This part encloses the two lamps and the mirror of a spectrophotometer, keeps their light in and lets a fan draw cooling air through. From the middle of its mounting plate (x right, y rear, mm), the lamps stand at (±25, -18.3), up to 30 wide and 60 tall, with a flange that reaches y -43.3; a 25 mm mirror at (0, 25) sends a beam, 35 above the plate, that narrows to a slit 3 tall, 114 in front of the mirror; air enters the plate at y 10; and M3 threads lie at (0, 52) and (±15, -52). A technician must lift it straight up past a gear wheel 110 mm across, whose axis is at (-66, -97.4) and whose rim is 55 to 62 above the plate; the lamps run at up to 30 W, their light starts 35 above the plate, and 2,000 covers are needed a year.

The cover has to pass air but not lamplight, and lift off past a gear wheel. It is 1 mm DC01 steel, punched and louvred on a turret press, folded, welded and blackened; steel stands the lamps' heat.

The box is 90 × 90 × 68 mm, which leaves 7 mm above the taller lamp. Its front corner passes the wheel by about 1.4 mm. The feet are only 44 mm wide, because full-width feet would strike the wheel on the way up. Beside the feet the front and rear walls run down to the plate: stopped at the feet's bends, 2.5 mm short of it, they would let lamplight out through four gaps 23 mm long. A 1 mm slit parts the wall from each side of a foot for folding. These slits, and the 2 mm relief at each corner of the roof, would let light out too, so they are welded shut ahead of the blackening. The welds are laid from outside, because the front wall clears the lamp's flange by only 0.7 mm, and those at the feet are dressed flush underneath, so that the cover sits flat.

Six louvres in the roof and four in the rear wall let the air out. The roof's mouths face forward and the rear ones down. Light from the lamps travels rearward and upward there, so it meets the louvres' hoods and has no straight way out. All ten lie behind the lamps, which keeps the draught off the bulbs.

The beam leaves by a 13 mm hole. At the wall, 45 mm from the slit, it has narrowed to 25 × 45 / 114 = 9.9 mm for the slit's middle, but the slit's 3 mm height adds 3 × 69 / 114 = 1.8 mm. The beam is therefore 11.7 mm tall there: a 10 mm hole would clip over 0.8 mm off its top and as much off its bottom, while 13 mm leaves over 0.6 mm all round.

The part in CadQuery (millimetres):

```python
"""Lamp cover. The fan draws air through its louvres and over the mirror; the lamps stand out of the draught.

Drawn upside down: z runs from the roof's outside, at 0, to the mounting plate, at 68.
LAMP_TOP (the plate's upper face) and BEAM_Z are heights in the instrument.
"""

import cadquery as cq

DOWN = (0, 0, -1)
LEFT = (-1, 0, 0)
RIGHT = (1, 0, 0)
REAR = (0, 1, 0)

BEAM_Z = 95
HOOD_FOOT = 11
LAMP_TOP = 60
HOUSE = (90, 90, 68)
HOUSE_T = 1
HOUSE_SCREWS = [(x, s * (HOUSE[1] / 2 + 7)) for x, s in ((0, 1), (-15, -1), (15, -1))]
HOUSE_FOOT_W, LOUVRE = 44, (32, 10, 6)  # the louvres' mouths face away from the lamps' rays
ROOF_LOUVRES = [(x, y) for x in (-21, 21) for y in (4, 16, 28)]
REAR_LOUVRES = [(x, z) for z in (15, 27) for x in (-21, 21)]


def tray(size, t, foot):
    """A bent box, open upward, with lapped and relieved corners; its front and rear walls end in feet."""
    length, width, height = size
    x, y = length / 2, width / 2
    sides = (
        cq.Workplane("XZ")
        .moveTo(0, 0)
        .lineTo(x - 2 * t, 0)
        .tangentArcPoint((2 * t, 2 * t))
        .lineTo(x, height)
        .lineTo(x - t, height)
        .lineTo(x - t, 2 * t)
        .tangentArcPoint((-t, -t))
        .lineTo(0, t)
        .mirrorY()
        .extrude(y - 2 * t, both=True)
    )
    across = (
        cq.Workplane("YZ")
        .moveTo(0, 0)
        .lineTo(y - 2 * t, 0)
        .tangentArcPoint((2 * t, 2 * t))
        .lineTo(y, height - 2 * t)
        .tangentArcPoint((t, t))
        .lineTo(y + foot, height - t)
        .lineTo(y + foot, height)
        .lineTo(y + t, height)
        .tangentArcPoint((-2 * t, -2 * t))
        .lineTo(y - t, 2 * t)
        .tangentArcPoint((-t, -t))
        .lineTo(0, t)
        .mirrorY()
        .extrude(x - 2 * t, both=True)
    )
    base = cq.Workplane("XY", origin=(0, 0, 2.5 * t))
    side_walls = (
        base.pushPoints([(t / 2 - x, 0), (x - t / 2, 0)])
        .rect(t, width - 2 * t - 0.4)
        .extrude(height - 2.5 * t)
    )
    end_walls = (
        base.pushPoints([(0, t / 2 - y), (0, y - t / 2)])
        .rect(length, t)
        .extrude(height - 5 * t)
    )
    return sides.union(across).union(side_walls).union(end_walls)


def lamp_hood():
    """Its feet are narrow, so that it lifts past the gear wheel."""
    length, width, height = HOUSE
    beside_feet = (
        cq.Workplane("XY", origin=(0, 0, height))
        .rarray(HOUSE_FOOT_W + length, width - 2 * HOUSE_T + 20, 2, 2)
        .rect(length, 20.2)
        .extrude(-2.5 * HOUSE_T)
    )
    wall_ends = (  # they reach the plate beside the feet; the 1 mm folding slits are drawn welded shut
        cq.Workplane("XY", origin=(0, 0, height))
        .rarray((length + HOUSE_FOOT_W) / 2, width - HOUSE_T, 2, 2)
        .rect((length - HOUSE_FOOT_W) / 2, HOUSE_T)
        .extrude(-2.5 * HOUSE_T)
    )
    corner_welds = (  # they shut the roof's reliefs, just below its rounded edges
        cq.Workplane("XY", origin=(0, 0, 0.6 * HOUSE_T))
        .rarray(length - 2.6 * HOUSE_T, width - 2.6 * HOUSE_T, 2, 2)
        .rect(1.4 * HOUSE_T, 1.4 * HOUSE_T)
        .extrude(1.9 * HOUSE_T)
    )
    screws = cq.Workplane("XY").pushPoints(HOUSE_SCREWS).circle(1.7).extrude(height + 1)
    window = (
        cq.Workplane("XZ", origin=(0, -width / 2, LAMP_TOP + height - BEAM_Z))
        .circle(13 / 2)  # the beam is 11.7 tall here
        .extrude(-HOUSE_T)
    )
    hood = tray(HOUSE, HOUSE_T, HOOD_FOOT).cut(beside_feet).union(wall_ends).union(corner_welds)
    return hood.cut(screws).cut(window)


def louvre():
    length, width, height = LOUVRE
    wedge = (
        cq.Workplane("YZ")
        .polyline([(-width / 2, 0), (width / 2, 0), (-width / 2, height)])
        .close()
        .extrude(length, both=True)
    )
    ends = (
        cq.Workplane("XZ")
        .polyline([
            (-length / 2, 0),
            (length / 2, 0),
            (length / 2 - height, height),
            (height - length / 2, height),
        ])
        .close()
        .extrude(width, both=True)
    )
    return wedge.intersect(ends).val()


places = [cq.Location(cq.Plane((x, y, 0), LEFT, DOWN)) for x, y in ROOF_LOUVRES]
places += [cq.Location(cq.Plane((x, HOUSE[1] / 2, z), RIGHT, REAR)) for x, z in REAR_LOUVRES]
form = louvre()
cover = lamp_hood()
for place in places:
    cover = cover.union(cq.Workplane(obj=form.moved(place)))
for place in places:
    cover = cover.cut(cq.Workplane(obj=form.moved(place * cq.Location((0, 0, -HOUSE_T)))))

result = cover
```
